In a robot's limb this post carries a servo and the two pivots of a frame that turns round it. In mm: the turning axis is z, y points back, z = 0 is the top of the frame's lower plate.

- Frame: upper plate's underside at z 63.7. The upright that joins its plates sweeps behind the servo and round the −x side, 33 from the axis at the nearest. In each plate a 9.98 bush reaches 1.2 past the face, with an M8 screw 6 further.
- Limb plate: flat, at y −16.2; M3 screws at x ±8.8, z 5 and 57; cover screws at x ±13.6, z 26.6. Its side flange at x 17.2 has screws at y −12.5, z 6 and 48.5.
- Servo 40 × 20, output down at x 24.4, y 17.4, ears at z 34.2, long side along x.
- Its crank and cap sweep z 8.5–21.3, from behind as far as y 5; the link below, z 1.5–7, also swings in.
- Two extension sockets tied behind the servo.
- Load: on the lower pivot 110 N down, with 44 N toward the limb plate; on the upper pivot 44 N away from it.
- 200 a year.

The post has to reach both pivots, yet let the crank through. I make it a D-shaped column, 34 mm wide, flat against the limb's plate, with a slot across it from z 8 to 23.5 for the crank.

At the slot only a strip of 34 × 6.5 mm remains. The downward load acts 13 mm behind its middle and the side load up to 27 mm below: 110 × 13 + 44 × 27 = 2.6 N m, over 239 mm³, is 11 MPa, even without help from the plate. Printed in PETG on the face that meets the plate, the strip has its layers along that stress.

Above the slot the column is hollow with 2.5 mm walls, but 9 mm at the plate and only 1.6 mm beside the servo; the holes of the cover screws' inserts leave 1.4 mm at the column's sides. The servo drops into an 18 mm deep seat from behind, and its ear screws pull inserts, set into the seat's top, onto shoulders. At each pivot a boss ends 0.2 mm from the frame, with a 10.1 mm recess that centres the bush on an M8 insert. The foot is cut away where the link swings in, and a saddle takes the tie.

The model, in CadQuery:

```python
"""Carrier. The post behind the limb's plate: both pivots of the turning frame, and the servo's seat.

The origin is not the brief's: here the turning axis lies at y = -3, and the top of the frame's lower plate at z = -91.
"""

import math
import cadquery as cq

TWIST_Y = -3  # the turning axis, in front of the origin
ELBOW_BEND = 18.5
RANGES = {  # the controller's limits for the robot's joints, degrees, a little short of where parts would meet; the frame turns by "twist" or, in the other limb, by "wrist"
    "swing": [-15, 90],
    "lift": [-22, 68],
    "twist": [-3, 87],
    "elbow": [-ELBOW_BEND, 105 - ELBOW_BEND],
    "wrist": [-30, 80],
}
M3_CLEAR = 3.4
M8_CLEAR = 8.4
M3_INSERT_HOLE, M3_INSERT_LENGTH = 4, 5
M8_INSERT_HOLE = 9.5
M8_INSERT_LENGTH = 6
SMALL_WIDTH = 5
LEAD_IN = 0.4
SERVO_LENGTH, SERVO_WIDTH, SERVO_NOSE = 40, 20, 10
SERVO_MID = SERVO_NOSE - SERVO_LENGTH / 2
SERVO_DOWN = 26
SERVO_DECK = 12
EAR_HOLES = [(SERVO_MID + a * 49.5 / 2, b * 5) for a in (-1, 1) for b in (-1, 1)]  # standard servo: 49.5 x 10
HORN_TOP = 17.7
SERVO_PLAY = 0.3  # each side, in its pocket
SEAT_DEPTH = 18  # of the blocks that the ears are screwed to
SINK = 1.8
LIP = 1.2
SEAT_BOTTOM = SINK + SMALL_WIDTH
WALL = SEAT_BOTTOM + LIP  # the crank and the frame's plates, which hold 6800 bearings
GAP = 1.5  # between such a wall and what turns beside it
BOSS_D, SLIDE = 14, 0.2  # a boss ends this far short of the wall, so that a limb or a link slides in and out sideways
PILOT = 1
PILOT_HOLE = 10.1
LINK_WIDTH = 15
LINK_THICK = 5.5
CRANK, LINK = 25, 30
LINK_Z = HORN_TOP + WALL + GAP  # above the servo's ears
FRAME_Z = LINK_Z + LINK_THICK + GAP  # the face that carries the link's other end
AXLE_DEPTH = 10
PLATE_FACE = -25.2
PLATE_THICK = 6
PLATE_END = -90.3
PLATE_BACK = PLATE_FACE + PLATE_THICK
PLATE_SCREWS = [(x, z) for x in (-8.8, 8.8) for z in (-34, -86)]
COVER_SCREWS = [(x, -64.4) for x in (-13.6, 13.6)]
SIDE_SCREWS = [(-15.5, z) for z in (-42.5, -85)]
BLOCK_LENGTH = 10  # beyond each end of a servo
TWIST_GROUND, TWIST_LEVER = 35.5, 92  # degrees from +X toward +Y
FLOOR_TOP, ROOF_TOP = -91, -19.3
TWIST_SERVO = (LINK * math.cos(math.radians(TWIST_GROUND)), TWIST_Y + LINK * math.sin(math.radians(TWIST_GROUND)), FLOOR_TOP + FRAME_Z)
CARRIER_R, CARRIER_CENTRE, CARRIER_BACK, CARRIER_WALL = 17, -12, 6.5, 2.5
CARRIER_TOP = ROOF_TOP - WALL - GAP
CARRIER_GAP = (-83, -67.5)  # the crank passes here
SADDLE_LENGTH, SADDLE_WIDTH, SADDLE_HEIGHT, SADDLE_SLOT = 8, 5, 3.6, (3.5, 2)


def polar(radius, degrees, centre=(0, 0)):
    return (centre[0] + radius * math.cos(math.radians(degrees)), centre[1] + radius * math.sin(math.radians(degrees)))


def outline(*corners):
    """A sketch through corners (u, v) or (u, v, radius)."""
    points = [c[:2] for c in corners]
    sketch = cq.Sketch().polygon([*points, points[0]])
    for corner in corners:
        if len(corner) > 2:
            nearest = cq.selectors.NearestToPointSelector((*corner[:2], 0))
            sketch = sketch.reset().vertices(nearest).fillet(corner[2])
    return sketch.reset()


def block(x, y, z):
    return cq.Workplane("XY", origin=(x[0], y[0], z[0])).box(x[1] - x[0], y[1] - y[0], z[1] - z[0], centered=False)


def insert_holes(body, workplane, points, depth):
    return body.copyWorkplane(workplane).pushPoints(points).cskHole(M3_INSERT_HOLE, M3_INSERT_HOLE + 0.6, 90, depth)


def pivot_hole(body, workplane, depth):
    """From a boss's end: the pilot of a bush, an M8 insert on its shoulder, and room for the screw's tip."""
    return (
        body.copyWorkplane(workplane)
        .pushPoints([(0, 0)])
        .cskHole(PILOT_HOLE, PILOT_HOLE + 0.6, 90, PILOT)
        .pushPoints([(0, 0)])
        .hole(M8_INSERT_HOLE, PILOT + M8_INSERT_LENGTH)
        .pushPoints([(0, 0)])
        .hole(M8_CLEAR, depth)
    )


TWIST_AXLES = [  # the bosses' ends, and the way they face
    (cq.Plane(origin=(0, TWIST_Y, ROOF_TOP - WALL - SLIDE), xDir=(1, 0, 0), normal=(0, 0, 1)), ">Z"),
    (cq.Plane(origin=(0, TWIST_Y, FLOOR_TOP + SLIDE), xDir=(1, 0, 0), normal=(0, 0, -1)), "<Z"),
]

servo_x, servo_y, ears = TWIST_SERVO
x0, x1 = servo_x + SERVO_NOSE - SERVO_LENGTH - BLOCK_LENGTH - 0.5, servo_x + SERVO_NOSE + BLOCK_LENGTH + 0.5
y0, y1 = servo_y - SERVO_WIDTH / 2, servo_y + SERVO_WIDTH / 2

carrier = (
    cq.Workplane("XY", origin=(0, 0, PLATE_END))
    .moveTo(-CARRIER_R, CARRIER_CENTRE)
    .lineTo(-CARRIER_R, PLATE_BACK)
    .lineTo(CARRIER_R, PLATE_BACK)
    .lineTo(CARRIER_R, CARRIER_CENTRE)
    .threePointArc((0, CARRIER_CENTRE + CARRIER_R), (-CARRIER_R, CARRIER_CENTRE))
    .close()
    .extrude(CARRIER_TOP - PLATE_END)
)
carrier = carrier.edges("not |Z").filter(lambda e: e.Center().y > PLATE_BACK + 1).fillet(2)
carrier = carrier.cut(block((-20, 20), (PLATE_BACK + CARRIER_BACK, 20), CARRIER_GAP).edges("|X and <Y").fillet(2))
carrier = carrier.edges("%CIRCLE").filter(lambda e: abs(e.Center().z - CARRIER_GAP[0]) < 0.01).fillet(1.8)

# the servo's seat
seat = (
    cq.Workplane("XY", origin=(0, 0, ears))
    .placeSketch(outline((x0 + 0.5, -8), (x0, y0 - 1, 3), (x0, y1, 3), (x1, y1, 3), (x1, y0 - 4, 5), (CARRIER_R + 3, y0 - 5.5, 5), (CARRIER_R - 4, -8)))
    .extrude(SEAT_DEPTH)
    .faces("<Z")
    .edges()
    .fillet(1)
    .faces(">Z")
    .edges()
    .fillet(2)
)
carrier = carrier.union(seat)

# standard servo, 40 x 20: the window for the case, and the holes of the ear screws and their inserts
length, width = SERVO_LENGTH / 2 + SERVO_PLAY, SERVO_WIDTH / 2 + SERVO_PLAY
side = [(length, -width), (length, width - 1), (length + 1, width)]  # with a lead-in at the open side
window = (
    cq.Workplane("XY", origin=(servo_x + SERVO_MID, servo_y, ears - SERVO_DECK))
    .polyline(side + [(-x, y) for x, y in reversed(side)])
    .close()
    .extrude(SERVO_DECK + SERVO_DOWN + 1)
)
carrier = carrier.cut(window)
# the inserts go in from the side away from the ears, so that the ear screws draw them onto their shoulders
seat_top = cq.Workplane("XY", origin=(servo_x, servo_y, ears + SEAT_DEPTH))
carrier = carrier.copyWorkplane(seat_top).pushPoints(EAR_HOLES).hole(M3_CLEAR, SEAT_DEPTH + 1)
carrier = insert_holes(carrier, seat_top, EAR_HOLES, M3_INSERT_LENGTH)
carrier = carrier.cut(block((x0 + 2.5, x1 - 2.5), (y0 - SERVO_PLAY, y1), (ears - SERVO_DECK, ears)))

# round each pivot's insert, a boss
for axle, end in TWIST_AXLES:
    boss = cq.Workplane(axle).circle(BOSS_D / 2).extrude(-(GAP + 2)).faces(end).edges().chamfer(LEAD_IN)
    carrier = carrier.union(boss)
for axle, end in TWIST_AXLES:
    carrier = pivot_hole(carrier, cq.Workplane(axle), AXLE_DEPTH + 2)

# the post is hollow above the gap
hollow_r = CARRIER_R - CARRIER_WALL
hollow_back = PLATE_BACK + CARRIER_BACK + CARRIER_WALL
hollow_x = math.sqrt(hollow_r**2 - (hollow_back - CARRIER_CENTRE) ** 2)
hollow = (
    cq.Workplane("XY", origin=(0, 0, CARRIER_GAP[1]))
    .moveTo(-hollow_x, hollow_back)
    .threePointArc((0, CARRIER_CENTRE + hollow_r), (hollow_x, hollow_back))
    .close()
    .extrude(CARRIER_TOP - AXLE_DEPTH - CARRIER_GAP[1])
)
carrier = carrier.cut(hollow)
carrier = insert_holes(carrier, cq.Workplane("XZ", origin=(0, PLATE_BACK, 0)), PLATE_SCREWS + COVER_SCREWS, CARRIER_BACK + 1)
carrier = insert_holes(carrier, cq.Workplane("YZ", origin=(CARRIER_R, 0, 0)), SIDE_SCREWS, M3_INSERT_LENGTH + 0.5)

# room for the link at the end of the twist
pin = polar(CRANK, TWIST_LEVER + RANGES["twist"][1], (0, TWIST_Y))
room = LINK_WIDTH + 2 * 0.7
link_room = (
    cq.Workplane("XY", origin=(0, 0, PLATE_END))
    .pushPoints([polar(LINK / 2, TWIST_GROUND, pin)])
    .slot2D(LINK + room, room, TWIST_GROUND)
    .extrude(CARRIER_GAP[0] + 0.5 - PLATE_END)
)
carrier = carrier.cut(link_room)

saddle_x, saddle_z, foot = 38.5, ears + SEAT_DEPTH / 2, 1
saddle = block(
    (saddle_x - SADDLE_WIDTH / 2, saddle_x + SADDLE_WIDTH / 2),
    (y1 - foot, y1 + SADDLE_HEIGHT),
    (saddle_z - SADDLE_LENGTH / 2, saddle_z + SADDLE_LENGTH / 2),
).cut(
    block(
        (saddle_x - SADDLE_WIDTH, saddle_x + SADDLE_WIDTH),
        (y1, y1 + SADDLE_SLOT[1]),
        (saddle_z - SADDLE_SLOT[0] / 2, saddle_z + SADDLE_SLOT[0] / 2),
    )
)
carrier = carrier.union(saddle)

result = carrier
```
